Please design the front half of a sealed radio sensor for walls, 20,000 a year, IP67, V-0.

Datum: case centre on the wall side, X right, Y up, Z outward. A cover of 65 x 88.5 mm, sides bowed to R230, ends to R170, corners R15, meets it at Z 5.5. Four M2.5 screws come from behind at X ±22.7, Y ±36.7. Inside them a gasket, level with Z 5.5 in a 1.8 mm groove, needs 0.85 mm of squeeze. The groove's inner wall rises into the shell as a lip up to Z 10.5, except below Y -36.5.

Two cells, 18.5 x 50.5, lie along X at Y -18.5 and 1.5, Z 10.7. The board's front is at Z 21.7, its screws (1.4 mm) at (±20, 17) and (±13.5, -30). Cell contacts, backs at X ±26.2, must stop after 0.8 mm.

The bottom wall, inner face Y -40.5, takes an M10 gland (X -8.5, nut 13 across flats) and a 4 mm vent (X 8.5), both at Z 12.5. An 11 mm wide soft duct flange covers the vent. One side action at most.

Radio has to pass and the rating is V-0, so this is an injection moulding in PC-ABS V0. It parts at the rim, and the single slide forms the bottom panel with both holes.

The front is 2.2 mm thick and the sides about 2.7 at the rim, where a tongue 1.2 wide and 0.85 high presses the gasket until the rims meet. The outer sides have 1.5° of draft.

The flat inner face of the bottom wall leans 0.6° about Y -40.5, Z 12.5, so that it draws off the core: it lies at Y -40.57 at the rim and at -40.42 at Z 20. Leaning the other way, it would catch the core by 0.15 mm.

Ribs and posts support the parts inside and draw with the core. Four saddles carry each cell, and dividers keep the cells apart. A rib at X 26.95 stops each contact, and another backs the board under it. Two ribs 13.5 mm apart keep the gland's nut from turning, and two 10.8 apart grip the duct's flange.

The screws need threads that survive battery changes, so the corners take heat-set brass inserts in 3.5 mm holes. The holes run on to 15.5 mm deep, which cores out the thick corners.

The model, in FreeCAD:

```python
"""Front shell."""

import math
import FreeCAD as App
import Part
from FreeCAD import Vector

CASE_W, CASE_H, CASE_D = 65, 88.5, 26.7
SIDE_R, END_R, CORNER_R, EDGE_R, DOME_R = 230, 170, 15, 10, 1500
DRAFT, INNER_DRAFT, RIB_DRAFT = 1.5, 1, 0.6
SEAM = 5.5
PANEL_W, PANEL_TOP, PANEL_R, PANEL_STEP = 34, 19.5, 2, 0.3
PORT_X, PORT_Z = 8.5, 12.5  # gland to the left, vent to the right
VENT_D, VENT_L, SEAT_D, SEAT_T = 4, 2.6, 13.6, 3.85  # VENT_L: up to its chamfer
WALL = 2.2
RIM = 2.8
RIB = 1.2
PORT_WALL_Y = -40.5  # flat inner face for locknut and membrane
SCREW_X, SCREW_Y, BOSS_R, NOOK_R = 22.7, 36.7, 4.8, 2
INSERT_HOLE, INSERT_L = 3.5, 5
BOSS_CORE = [(0, 0), (INSERT_HOLE, 0), (3.38, INSERT_L + 1), (3, 13.5), (1.4, 15.5), (0, 15.5)]  # (diameter, depth): the insert's seat, cored on toward the front
TONGUE_W, TONGUE_H = 1.2, 0.85
LIP_Z = 10.5
CELL_D = 18.5
CELL_Z = 10.7
BAY_Y = -18.5
BAY_PITCH = 20
BAYS = [BAY_Y, BAY_Y + BAY_PITCH]
DIVIDERS = [BAY_Y + (k - 0.5) * BAY_PITCH for k in range(3)]
DIVIDER_X = 20.5
DIVIDER_Z = LIP_Z + 0.3
SADDLE_Y = 5.7  # saddles of the shell hold the can 0.5 clear of the contacts' feet
BACKING_X, BACKING_Z = 26.95, 12  # a rib behind each contact stops it while a cell is pushed in
BOARD_Z = 21.7
POSTS = [(side * x, y) for x, y in ((20, 17), (13.5, -30)) for side in (-1, 1)]
POST_D = 3.5
POST_HOLE = 1.1
POST_DEPTH = 3.5
GLAND_HOLE = 10.2
GLAND_AF = 13
TRAP_W = GLAND_AF + 0.5
TRAP_L = 3
TRAP_Z = 6
DUCT_FLANGE = 11
DUCT_SQUEEZE = 0.2
DUCT_Z = PORT_Z - DUCT_FLANGE / 2
PORT_WALL = App.Placement(
    Vector(0, PORT_WALL_Y, PORT_Z),
    App.Rotation(Vector(1, 0, 0), 90 - RIB_DRAFT),
)  # its normal points out of the case and leans to the front, so that the wall draws off the core
CORNERS = [(sx * SCREW_X, sy * SCREW_Y) for sx in (-1, 1) for sy in (-1, 1)]


def on_circle(center, radius, angle):
    return (center[0] + radius * math.cos(angle), center[1] + radius * math.sin(angle))


def symmetric_wire(quarter):
    """A closed wire from its first quarter, given as the middle and end of each arc in turn (None: a line)."""

    def flipped(points, sx, sy):
        return [p and (sx * p[0], sy * p[1]) for p in points][:-1]

    back = quarter[::-1]
    points = quarter[:-1] + flipped(back, -1, 1) + flipped(quarter, -1, -1) + flipped(back, 1, -1)
    edges = []
    start = Vector(*points[-1])
    for middle, end in zip(points[::2], points[1::2]):
        end = Vector(*end)
        curve = Part.Arc(start, Vector(*middle), end) if middle else Part.LineSegment(start, end)
        edges.append(curve.toShape())
        start = end
    return Part.Wire(edges)


def outline(inset=0):
    """The four bowed flanks of the case with their round corners, seen from the front."""
    side_x, end_y = CASE_W / 2 - SIDE_R, CASE_H / 2 - END_R  # centres of the right and top flanks
    to_side, to_end, apart = SIDE_R - CORNER_R, END_R - CORNER_R, math.hypot(side_x, end_y)
    low = math.acos((to_side**2 + apart**2 - to_end**2) / (2 * to_side * apart)) - math.atan2(-end_y, -side_x)
    corner = on_circle((side_x, 0), to_side, low)
    high = math.atan2(corner[1] - end_y, corner[0])
    radius = CORNER_R - inset
    return symmetric_wire([
        (CASE_W / 2 - inset, 0),
        on_circle(corner, radius, low),
        on_circle(corner, radius, (low + high) / 2),
        on_circle(corner, radius, high),
        (0, CASE_H / 2 - inset),
    ])


def seal_line(outward=0):
    """The inner edge of the shell's rim, which passes inside the four screws."""
    nook, boss = NOOK_R + outward, BOSS_R - outward
    to_side, to_end = SIDE_R - RIM - NOOK_R, END_R - RIM - NOOK_R
    low = math.asin((SCREW_Y - BOSS_R - NOOK_R) / to_side)
    high = math.acos((SCREW_X - BOSS_R - NOOK_R) / to_end)
    side_nook = on_circle((CASE_W / 2 - SIDE_R, 0), to_side, low)
    end_nook = on_circle((0, CASE_H / 2 - END_R), to_end, high)
    return symmetric_wire([
        (CASE_W / 2 - RIM + outward, 0),
        on_circle(side_nook, nook, low),
        on_circle(side_nook, nook, (low + math.pi / 2) / 2),
        on_circle(side_nook, nook, math.pi / 2),
        None,
        (SCREW_X, SCREW_Y - boss),
        on_circle((SCREW_X, SCREW_Y), boss, 1.25 * math.pi),
        (SCREW_X - boss, SCREW_Y),
        None,
        on_circle(end_nook, nook, 0),
        on_circle(end_nook, nook, high / 2),
        on_circle(end_nook, nook, high),
        (0, CASE_H / 2 - RIM + outward),
    ])


def drafted(plan, start, end, angle):
    """A prism from Z = start that narrows toward Z = end. plan: gives the wire for an inset."""
    narrowing = (end - start) * math.tan(math.radians(angle))
    wires = [plan(0).translated(Vector(0, 0, start)), plan(narrowing).translated(Vector(0, 0, end))]
    return Part.makeLoft(wires, True, True)


def pillow(inset=0):
    """The domed body of the case, from the wall outward."""
    dome = Part.makeSphere(DOME_R - inset, Vector(0, 0, CASE_D - DOME_R), Vector(0, -1, 0))
    body = drafted(lambda more: outline(inset + more), 0, CASE_D + 1, DRAFT).common(dome)
    front = max(body.Faces, key=lambda face: face.CenterOfMass.z)
    return body.makeFillet(EDGE_R - inset, front.Edges)


def room():
    """The inside of the front shell."""
    beyond = Part.makeBox(2 * CASE_W, 2 * CASE_H, CASE_H, Vector(-CASE_W, -CASE_H, 0))
    beyond.Placement = PORT_WALL
    return (
        drafted(lambda more: seal_line(-more), SEAM, CASE_D, INNER_DRAFT)
        .common(pillow(WALL))
        .cut(beyond)
    )


def panel():
    """The panel round gland and vent, as a prism through the bottom wall."""
    block = Part.makeBox(
        PANEL_W, CASE_H / 2, 2 * PANEL_TOP, Vector(-PANEL_W / 2, PORT_WALL_Y + 1 - CASE_H / 2, -PANEL_TOP)
    )
    along_y = [edge for edge in block.Edges if abs(edge.tangentAt(edge.FirstParameter).y) > 0.99]
    return block.makeFillet(PANEL_R, along_y)


def slot(x, y, length, turn, inset=0):
    """The round-ended plan of a rib."""
    wire = symmetric_wire([(length / 2 - inset, 0), (length / 2 - RIB / 2, RIB / 2 - inset), None])
    return wire.rotated(Vector(0, 0, 0), Vector(0, 0, 1), turn).translated(Vector(x, y, 0))


def ribs(slots, low):
    """Ribs that stand in the shell from its front down to Z = low. slots: (x, y, length, turn)."""
    return Part.makeCompound([
        drafted(lambda more: slot(x, y, length, turn, more), low, CASE_D, -RIB_DRAFT)
        for x, y, length, turn in slots
    ])


def side_ribs(inner, rows, low):
    """Ribs from both side walls in to X = inner."""
    return ribs([(s * (CASE_W / 2 + inner) / 2, y, CASE_W / 2 - inner, 0) for s in (-1, 1) for y in rows], low)


cells = [Part.makeCylinder(CELL_D / 2, 2 * CASE_W, Vector(-CASE_W, y, CELL_Z), Vector(1, 0, 0)) for y in BAYS]
saddles = side_ribs(DIVIDER_X, [bay + y for bay in BAYS for y in (-SADDLE_Y, SADDLE_Y)], CELL_Z).cut(cells)
fittings = [
    side_ribs(DIVIDER_X, DIVIDERS, DIVIDER_Z),
    side_ribs(BACKING_X, BAYS, BACKING_Z),
    side_ribs(DIVIDER_X, BAYS, BOARD_Z),  # under the contacts' lands
]
for x, width, low in ((-PORT_X, TRAP_W, TRAP_Z), (PORT_X, DUCT_FLANGE - DUCT_SQUEEZE, DUCT_Z)):
    fittings.append(ribs([(x + s * (width + RIB) / 2, PORT_WALL_Y, 2 * TRAP_L, 90) for s in (-1, 1)], low))
for x, y in POSTS:
    fittings.append(Part.makeCone(POST_D / 2, POST_D / 2 + 0.1, CASE_D - BOARD_Z, Vector(x, y, BOARD_Z)))
fittings = saddles.multiFuse(fittings).common(pillow(WALL / 2))

# flat seat of the gland
seat = Part.makeCylinder(SEAT_D / 2, WALL, Vector(-PORT_X, 0, SEAT_T - WALL))
seat.Placement = PORT_WALL
tongue = (
    Part.Face(seal_line(TONGUE_W))
    .cut(Part.Face(seal_line()))
    .extrude(Vector(0, 0, -TONGUE_H))
    .translated(Vector(0, 0, SEAM))
)
shell = (
    pillow()
    .cut(Part.makeBox(2 * CASE_W, 2 * CASE_H, 2 * SEAM, Vector(-CASE_W, -CASE_H, -SEAM)))
    .cut(panel().cut(pillow(PANEL_STEP)))
    .fuse(seat)
    .cut(room())
    .fuse(fittings)
    .fuse(tongue)
)

boss_profile = Part.makePolygon([Vector(d / 2, 0, z) for d, z in BOSS_CORE + BOSS_CORE[:1]])
boss_core = Part.Face(boss_profile).revolve(Vector(0, 0, 0), Vector(0, 0, 1), 360)
for x, y in CORNERS:
    shell = shell.cut(boss_core.translated(Vector(x, y, SEAM)))
for x, y in POSTS:
    shell = shell.cut(Part.makeCylinder(POST_HOLE / 2, POST_DEPTH, Vector(x, y, BOARD_Z)))
for x, d in ((-PORT_X, GLAND_HOLE), (PORT_X, VENT_D)):
    shell = shell.cut(
        Part.makeCylinder(d / 2, SEAT_T + 1, Vector(x, PORT_WALL_Y + 0.5, PORT_Z), Vector(0, -1, 0))
    )
vent_chamfer = Part.makeCone(
    VENT_D / 2, VENT_D / 2 + 1, 1, Vector(PORT_X, PORT_WALL_Y - VENT_L, PORT_Z), Vector(0, -1, 0)
)
shell = shell.cut(vent_chamfer)

result = shell.removeSplitter()
Part.show(result)
```
